Service access to a camera head's electronics is through an opening in the flat back of its column, 62 x 110 mm, and a lid is needed for it. Eight M3 threads surround the opening: from its middle, at 35 mm to each side and heights of -50, 0 and 50, and at 59 mm above and below. A 1.5 mm rubber gasket lies between, to be squeezed to 1.2. The lid also carries a circuit board of 60 x 104 mm on its inside, fixed by four M3 screws at ±25 across and ±30 in height. The column's back is 86 mm wide where it is flat. Spray and dust must stay out, and hands touch the lid. One per robot, so 100 a year.

A flat plate is enough, provided that it presses the gasket between its screws. The longest free edge is 50 mm. At 3.04 mm thick, 5052-H32 stays stiff enough over that length, and it is cut by laser in one pass without any bend.

The outline is 80 x 126 mm with 6 mm corners. That gives the gasket a land 9 mm wide at the sides and 8 at top and bottom, and stays inside the column's flat back. The screws pass plain 3.4 mm holes and have low button heads outside.

The board stands on four pressed-in standoffs in 4.2 mm holes, so lid and board come away together and the leads can be plugged outside the column. The standoffs fill their holes, and their screws are set in thread lock, which seals them. Tumbling takes off the sharp edges before the powder coat.

The part in FreeCAD (millimetres):

```python
"""Hatch."""

import FreeCAD as App
import Part
from FreeCAD import Vector

THICK = 3.04
CLEAR = {3: 3.4, 4: 4.5, 5: 5.5, 6: 6.6, 8: 9, 10: 11}
STANDOFF_HOLE = {3: 4.2, 4: 7.1}
HATCH = (80, 126)
HATCH_SCREWS = [(i * 35, j * 50) for i in (1, -1) for j in (1, 0, -1)] + [(0, j * 59) for j in (1, -1)]  # along all four edges, so that the gasket is pressed all round
HEAD_HOLES = [(i * 25, j * 30) for i in (1, -1) for j in (1, -1)]


def rods(points, d, length):
    return [Part.makeCylinder(d / 2, length, Vector(x, y, 0)) for x, y in points]


def make_hatch():
    """z = 0 is its outer face; the head board stands on the inner one."""
    width, height = HATCH
    hatch = Part.makeBox(width, height, THICK, Vector(-width / 2, -height / 2, 0))
    corners = [e for e in hatch.Edges if abs(e.BoundBox.ZLength - THICK) < 0.01]
    hatch = hatch.makeFillet(6, corners)
    hatch = hatch.cut(rods(HATCH_SCREWS, CLEAR[3], THICK))
    hatch = hatch.cut(rods(HEAD_HOLES, STANDOFF_HOLE[3], THICK))
    return hatch


result = make_hatch()
Part.show(result)
```
